Background: a wooden drawing figure hangs from its pelvis, and its legs are posed by hand. The thigh joins hip and knee. Dimensions run from the hip's centre.

- Hip ball at 0, 12 mm across, on a neck 7 mm across. The pelvis's flat underside is 7 mm above the centre. The thigh must rise at least 80 degrees.
- Knee's centre at 42.5 mm. The knee ball has a flat shoulder, 6.8 mm across and 5.3 mm short of that centre. From it a spigot, 5.2 mm across and 3 long, points toward the hip and swivels in the thigh.
- A spring 3.5 mm outside runs along the axis and pulls both balls against the thigh with 6.9 N.
- The hip must hold 8 N mm by friction.
- 200,000 a year, for dry rooms.

The two ends do different jobs. The hip end slides over a ball, so it gets a cup of 6 mm radius. The knee end only swivels, so it gets a flat face with a socket, 5.4 mm across and 4 deep, for the spigot. The socket is 1 mm deeper than the spigot, which lets the knee's shoulder seat on the face.

The pelvis limits the thickness. A raised thigh lies 7 mm below it, so I stop the belly at 6.8 mm radius. That leaves 0.2 mm at level, and the thigh meets the pelvis at 91 degrees.

It is a maple dowel, turned to plain arcs and drilled through at 4 mm, which gives the spring 0.5 mm of clearance on the diameter. The knee end narrows to 11.4 mm and is rounded by 1.5 mm; the hip rim by 0.5.

With friction of 0.3 the hip holds 0.3 × 6.9 × 6 = 12.4 N mm.

The part in OpenSCAD (millimetres):

```openscad
// Thigh. The origin is the hip's centre, and Z runs down to the knee.

$fn = 96;

edge = 0.5;  // rounding of the hip rim
hip_r = 6;
knee_neck = 5.3;
knee_spigot_d = 5.2;
socket_depth = 4;
swivel_play = 0.2;
leg_l = 42.5;
top = [6.5, 3.9];
belly = [6.8, 11];
foot = [5.7, leg_l - knee_neck];
rounding = 1.5;
limb_bore_d = 4;

steps = 24;  // segments of each arc in the outline
eps = 0.01;

// Radius of the arc through point that runs parallel to the axis at crest
function bow(point, crest) = pow(norm(point - crest), 2) / (2 * (crest.x - point.x));

// Centre of that arc
function bow_centre(point, crest) = crest - [bow(point, crest), 0];

// Angle at which that arc meets a rounding of radius r at point
function bow_end(point, crest, r) =
    asin((point.y + sign(crest.y - point.y) * r - crest.y) / (bow(point, crest) - r));

// Centre of that rounding
function rounding_centre(point, crest, r) =
    let (a = bow_end(point, crest, r))
    bow_centre(point, crest) + (bow(point, crest) - r) * [cos(a), sin(a)];

// Points of an arc from angle a up to, but without, angle b
function arc(centre, r, a, b) = [
    for (i = [0 : steps - 1])
        let (t = a + (b - a) * i / steps)
        centre + r * [cos(t), sin(t)]
];

module half_section() {
    top_a = bow_end(top, belly, edge);
    foot_a = bow_end(foot, belly, rounding);
    foot_centre = rounding_centre(foot, belly, rounding);

    polygon(concat(
        [[0, top.y]],
        arc(rounding_centre(top, belly, edge), edge, -90, top_a),
        arc(bow_centre(top, belly), bow(top, belly), top_a, 0),
        arc(bow_centre(foot, belly), bow(foot, belly), 0, foot_a),
        arc(foot_centre, rounding, foot_a, 90),
        [[foot_centre.x, foot.y], [0, foot.y]]
    ));
}

// A bored barrel, with a socket for the spigot of the knee and cupped for the ball of the hip
difference() {
    rotate_extrude() half_section();
    cylinder(d = limb_bore_d, h = foot.y + eps);
    translate([0, 0, foot.y - socket_depth])
        cylinder(d = knee_spigot_d + swivel_play, h = socket_depth + eps);
    sphere(r = hip_r);
}
```
